When a trolley reaches the end of its rail, this part meets a rubber buffer. It is fixed to the end of the trolley's wheel carrier. Measure down from the carrier's top and inward from its outer side face.

- The carrier's end has two M4 threads, 6 mm in, at 4 and 25 mm down.
- The carrier backs the striker only to 30 mm down.
- The buffer's axis is 42 mm down and 15 mm in. The buffer is 20 mm across at one end of the rail and 30 mm at the other, and its whole face should be met.
- The rail's side is 34 mm in, and must not be touched.
- A motor that runs on against the buffer pushes with 110 N.
- Every millimetre of thickness is lost from the travel.

960 a year.

Most of the buffer lies below the carrier's end, so the striker is a flat plate that overhangs. Covering the 30 mm buffer takes it from the outer side face to 30 mm in, and down to 57 mm. That gives 30 x 57 mm, and leaves 4 mm to the rail.

Thickness costs travel at both ends. At 5 mm the overhang is stiff enough: 110 N acts 12 mm below the carrier's edge, and 1,320 N mm on a 30 x 5 section gives 11 MPa. 5052-H32 sheet bears many times that, which leaves room for a trolley pushed hard by hand.

The outline is laser cut with 2 mm corners, and two 4.5 mm holes are drilled for the screws. They lie 21 mm apart, and the upper one keeps the plate from tipping when the buffer pushes below.

CAD program (OpenSCAD, mm):

```openscad
// Striker. It closes an end of the inner wheel carrier, and meets the buffer's whole face.
// The carrier's top is at y = 22 and its outer side face at x = 54; down is -y and inward is -x.

$fn = 96;
eps = 0.01;

CORE = 20;
B608 = [8, 22, 7];
X_BUSH_REACH = 9.5;
BOX_GAP = 22;
CARRIER_OUT = 54;
CARRIER_HEAD = 12;
CARRIER_HEAD_T = 8;
CARRIER_SHELF_T = 8;
SHELF = -CORE + B608[2] / 2 + X_BUSH_REACH;
STRIKER_W = 30;
STRIKER_H = 57;
STRIKER_T = 5;
STRIKER_R = 2;
X_BUFFER_U = CARRIER_OUT - STRIKER_W / 2;
STRIKER_SCREWS = [
    for (w = [BOX_GAP - CARRIER_HEAD_T / 2, SHELF + CARRIER_SHELF_T / 2])
        [CARRIER_OUT - CARRIER_HEAD / 2, w]
];
CLEAR_M4 = 4.5;


// A flat piece with round corners.
module sheet(thickness, centre, w, h, r) {
    translate(centre)
        linear_extrude(thickness)
            offset(r)
                square([w - 2 * r, h - 2 * r], center = true);
}


difference() {
    sheet(STRIKER_T, [X_BUFFER_U, BOX_GAP - STRIKER_H / 2, 0], STRIKER_W, STRIKER_H, STRIKER_R);
    for (p = STRIKER_SCREWS)
        translate([p[0], p[1], -eps])
            cylinder(d = CLEAR_M4, h = STRIKER_T + 2 * eps);
}
```
